This part insulates one end of a servo motor's stator and holds the coils' end turns in shape while a needle winds them. Taken from the axis and the iron's end face, the iron has a 74 bore and twelve teeth, 10.5 wide, with slots from 38.8 to 52. Slot liners stand 2.5 out of the iron. Coils of 100 turns of 0.63 mm wire build up to 9.7 above it. One end of the iron has six clinch pegs, 2 in diameter and 0.25 high, at a radius of 50 on the middle of every second tooth. At the rear a ring-shaped circuit board, 110 outside and 1.6 thick, must be located above the coils and fit in one position only. A 72.6 mm rotor passes through, and the housing's bore is 119; at the front end a rib in it, for a pin, reaches in to a radius of 55.5. The winding runs at about 100 °C. We need 40,000 a year, one piece for both ends.

Wire pulls hard on thin walls here, next to a hot winding, so the part is moulded in glass-filled, flame-retardant PBT, the usual grade for coil formers. It parts at its flat face and needs no slide.

Each tooth is covered by a 2.5 mm plate, level with the liners' ends, so the wire crosses no step and keeps that distance from the iron. A rim of 110 mm outside diameter and a flap 16 mm wide inside each coil stand 10.5 mm high, above the wire. The flaps' faces lie at a radius of 37.25, just outside the bore, so the rotor passes. The rim clears the housing's rib by 0.5 mm, so it can't grow. At its foot the rim is 3 mm thick behind the teeth but only about 1.2 between them, where the slots reach out.

Three pegs of 1.6 mm at 0, 90 and 210 degrees take the board, and this uneven spacing allows one position. Six hollows of 2.6 mm clear the iron's clinch pegs.

The model, in CadQuery:

```python
"""Insulator 130."""

import math
import cadquery as cq

DRAFT = 0.6  # degrees, on the rim and the flaps
TEETH = 12
HALF_SLOT = 180 / TEETH
SHEET = 0.5  # lamination
INTERLOCK_D = 2
INTERLOCK_ROOM = 2.6
CUFF = 2.5  # slot liners and the insulators' plates stand this far beyond the iron: the winding's creepage to earth
BOARD_THICK = 1.6
PEG_D = 1.6  # on the insulator; the pegs locate the connection board


class F130:
    """The 130 frame: 4.8 N m at 2,000 rpm, 220 V, 4.9 A; 12 slots, 10 poles."""

    bore_d = 74
    tooth_w, slot_root, slot_floor = 10.5, 38.8, 52
    wall_high, insulator_d, flap_w, peg_teeth = 10.5, 110, 16, (0, 3, 7)


def slope(degrees):
    return math.tan(math.radians(degrees))


def polar(radius, degrees):
    return radius * math.cos(math.radians(degrees)), radius * math.sin(math.radians(degrees))


def stator_interlocks(f):
    return [polar(f.slot_floor - INTERLOCK_D, 4 * HALF_SLOT * i) for i in range(TEETH // 2)]


def yoke_inside(f):
    """All that lies within the floors of the slots."""
    corner = 1 / math.cos(math.radians(HALF_SLOT))
    top = f.slot_floor + f.wall_high * slope(DRAFT)
    return (
        cq.Workplane("XY")
        .polygon(TEETH, 2 * f.slot_floor * corner)
        .workplane(offset=f.wall_high)
        .polygon(TEETH, 2 * top * corner)
        .loft(ruled=True)
        .rotate((0, 0, 0), (0, 0, 1), HALF_SLOT)
    )


def pegs(f):
    return [polar((f.slot_floor + f.insulator_d / 2) / 2, 2 * HALF_SLOT * tooth) for tooth in f.peg_teeth]


f = F130

rim = cq.Workplane("XY").circle(f.insulator_d / 2).extrude(f.wall_high, taper=DRAFT).cut(yoke_inside(f))

teeth = (
    cq.Workplane("XY")
    .polarArray((f.slot_root + f.slot_floor) / 2, 0, 360, TEETH)
    .rect(f.slot_floor - f.slot_root + 1, f.tooth_w)
    .extrude(CUFF)
)

flap_face = f.bore_d / 2 + 0.25  # its face stays outside the bore
flaps = (
    cq.Workplane("XY")
    .polarArray((flap_face + f.slot_root) / 2, 0, 360, TEETH)
    .rect(f.slot_root - flap_face, f.flap_w)
    .extrude(f.wall_high, taper=DRAFT)
)

board_pegs = (
    cq.Workplane("XY")
    .workplane(offset=f.wall_high)
    .pushPoints(pegs(f))
    .circle(PEG_D / 2)
    .extrude(BOARD_THICK)
)

interlocks = cq.Workplane("XY").pushPoints(stator_interlocks(f)).circle(INTERLOCK_ROOM / 2).extrude(SHEET)

cap = rim.union(teeth).union(flaps).union(board_pegs).cut(interlocks)

result = cap
```
